A test rover's body needs a front panel that carries its stereo cameras and two exhaust fans. It lies on the sloping edges of two 6 mm side walls, 180 mm apart over their outsides and 107.9 mm long, and faces 30° below the horizon. From the middle of its top edge, the M3 wall screws are at 87 mm to either side, 18, 55 and 92 mm down. The lenses, 14 mm across, look out at ±24 mm, 28 mm down; a bar behind and a hood in front are clamped through the panel by M2.5 screws at ±44 and 11.3 mm above and below the lenses. The 40 mm fans sit outside at ±24 mm, 82 mm down, with M3 screws on a 32 mm square, and their leads must get inside. Dusty air, light loads, six a year.

Everything here bolts to one plane, so the panel stays a flat blank, laser-cut from 2 mm 5052 sheet with no bends. At about 90 g it costs little mass, and six a year need no tool.

It is 183 mm wide, so it covers the walls' edges and stands 1.5 mm proud on each side. Lens holes are 16 mm, which leaves 1 mm around each lens for the bar's position. The hood screws pass through 2.9 mm holes and find their thread in the bar behind, so the panel itself needs no taps.

Each fan gets a 36 mm opening. With the fans 48 mm apart, a 12 mm web remains between the openings. A 6 mm hole on the centre line, 56 mm down, takes both fan leads through a grommet just above the fans. The blank is tumbled to take off the laser's edge, then painted.

The part in CadQuery (millimetres):

```python
"""Nose panel."""

from math import cos, radians
import cadquery as cq

CLEAR = {2: 2.2, 2.5: 2.7, 3: 3.4, 4: 4.5}
DECK_Z = 210
DECK_T = 8
RIB_Z = DECK_Z - DECK_T
FAN_PITCH = 32
FAN_HOLE = 36
BODY_W, WALL_T, PANEL_W, PANEL_T, SLOPE = 180, 6, 183, 2, 30
LOW_Z = 108.6
NOSE_L = (RIB_Z - LOW_Z) / cos(radians(SLOPE))
WALL_Y = (BODY_W - WALL_T) / 2
NOSE_SCREWS = (18, 55, 92)
NOSE_FAN_Y, NOSE_FAN_DOWN, NOSE_LEAD_HOLE, NOSE_LEAD_D = 24, 82, (0, -56), 6
CAMERA_DOWN = 28
BASELINE = 48
LENS_HOLE = 16
HOOD_SCREW = (44, 11.3)


def four(dx, dy, about=(0, 0)):
    return [(about[0] + i * dx, about[1] + j * dy) for i in (-1, 1) for j in (-1, 1)]


LENSES = [(s * BASELINE / 2, 0) for s in (-1, 1)]
NOSE_FANS = [(s * NOSE_FAN_Y, -NOSE_FAN_DOWN) for s in (-1, 1)]
NOSE_FAN_SCREWS = [p for at in NOSE_FANS for p in four(FAN_PITCH / 2, FAN_PITCH / 2, at)]


def panel_holes(downs):
    return [(s * WALL_Y, -down) for down in downs for s in (-1, 1)]


def end_panel(length, screws):
    """Hangs from its top edge at y = 0; z is outward."""
    return (
        cq.Workplane("XY")
        .center(0, -length / 2)
        .rect(PANEL_W, length)
        .extrude(PANEL_T)
        .edges("|Z")
        .fillet(1.5)
        .faces(">Z")
        .workplane(origin=(0, 0, PANEL_T))
        .pushPoints(panel_holes(screws))
        .hole(CLEAR[3])
        .faces(">Z")
        .workplane(origin=(0, -CAMERA_DOWN, PANEL_T))
        .pushPoints(LENSES)
        .hole(LENS_HOLE)
        .pushPoints(four(*HOOD_SCREW))
        .hole(2 * 1.45)
    )


panel = (
    end_panel(NOSE_L, NOSE_SCREWS)
    .faces(">Z")
    .workplane(origin=(0, 0, PANEL_T))
    .pushPoints(NOSE_FANS)
    .hole(FAN_HOLE)
    .pushPoints(NOSE_FAN_SCREWS)
    .hole(CLEAR[3])
    .pushPoints([NOSE_LEAD_HOLE])
    .hole(NOSE_LEAD_D)
)

result = panel
```
